When a 200 A contact is pulled from its bushing under load, an arc follows it through a close-fitting tube. This part fills most of the tube, so that the arc burns in the narrow gap round it, and helps to put it out.

Datum: the front end of the copper contact, 12.7 mm across.
- The tube takes a rod of 12.7 mm, reaching 51 mm ahead of the datum.
- A glass-epoxy pin, 6.35 mm in diameter, stands 48 mm out of the copper on the same axis. It has two grooves, 3 mm wide and 0.4 deep, centred at 33 and 42 mm.
- The part must stay on the pin while it is dragged in and out, and find the tube when offered up on a long pole.
- Its surface must give off arc-cooling gas, and must not conduct.

100,000 a year are needed.

Acetal gives off gas when an arc touches it, and the melamine filler adds to that. It also slides well in the tube.

It is injection moulded straight onto the pin, whose bare end the mould grips. Plastic fills the two grooves and shrinks onto the pin, so the part is keyed without adhesive or a screw.

The outside is 12.7 mm, level with the copper, so the arc is squeezed in the same narrow gap along most of the length. Round the pin that makes a wall of 3.2 mm, thin enough to mould without sinks or voids. The end over the pin is 3 mm thick, close to the same.

The last 6 mm taper to 10.5 mm and finish on a 2 mm radius, to lead into the tube. The rear edge has a radius of only 0.2 mm, so hardly any groove is left where it meets the copper.

The part in FreeCAD (millimetres):

```python
"""Arc follower. Its skin gives off the gas that puts the arc out. The origin is at the probe's end."""

import FreeCAD as App
import Part
from FreeCAD import Vector

RIM_R = 1
PROBE_D = 12.7
PROBE_EDGE = 0.2
PIN_D, PIN_L, PIN_IN = 6.35, 63, 15
PIN_GROOVES, PIN_GROOVE_W, PIN_GROOVE_DEPTH = (-8, 33, 42), 3, 0.4  # from the probe's end
FOLLOWER_L, FOLLOWER_NOSE, FOLLOWER_TIP_D = 51, 6, 10.5

X = Vector(1, 0, 0)


def fillet_end(shape, x, radius):
    """Round the circular edge that lies at x."""
    edges = [e for e in shape.Edges
             if isinstance(e.Curve, Part.Circle) and abs(e.CenterOfMass.x - x) < 1e-3]
    return shape.makeFillet(radius, edges)


def make_follower_pin():
    """The origin is at the probe's end."""
    pin = Part.makeCylinder(PIN_D / 2, PIN_L, Vector(-PIN_IN, 0, 0), X)
    for x in PIN_GROOVES:
        start = Vector(x - PIN_GROOVE_W / 2, 0, 0)
        ring = Part.makeCylinder(PIN_D / 2 + PIN_GROOVE_DEPTH, PIN_GROOVE_W, start, X)
        core = Part.makeCylinder(PIN_D / 2 - PIN_GROOVE_DEPTH, PIN_GROOVE_W, start, X)
        pin = pin.cut(ring.cut(core))
    return pin


body_l = FOLLOWER_L - FOLLOWER_NOSE
follower = Part.makeCylinder(PROBE_D / 2, body_l, Vector(0, 0, 0), X)
nose = Part.makeCone(PROBE_D / 2, FOLLOWER_TIP_D / 2, FOLLOWER_NOSE, Vector(body_l, 0, 0), X)
follower = follower.fuse(nose).removeSplitter()
follower = fillet_end(follower, FOLLOWER_L, 2 * RIM_R)
follower = fillet_end(follower, 0, PROBE_EDGE)
follower = follower.cut(make_follower_pin())

result = follower
Part.show(result)
```
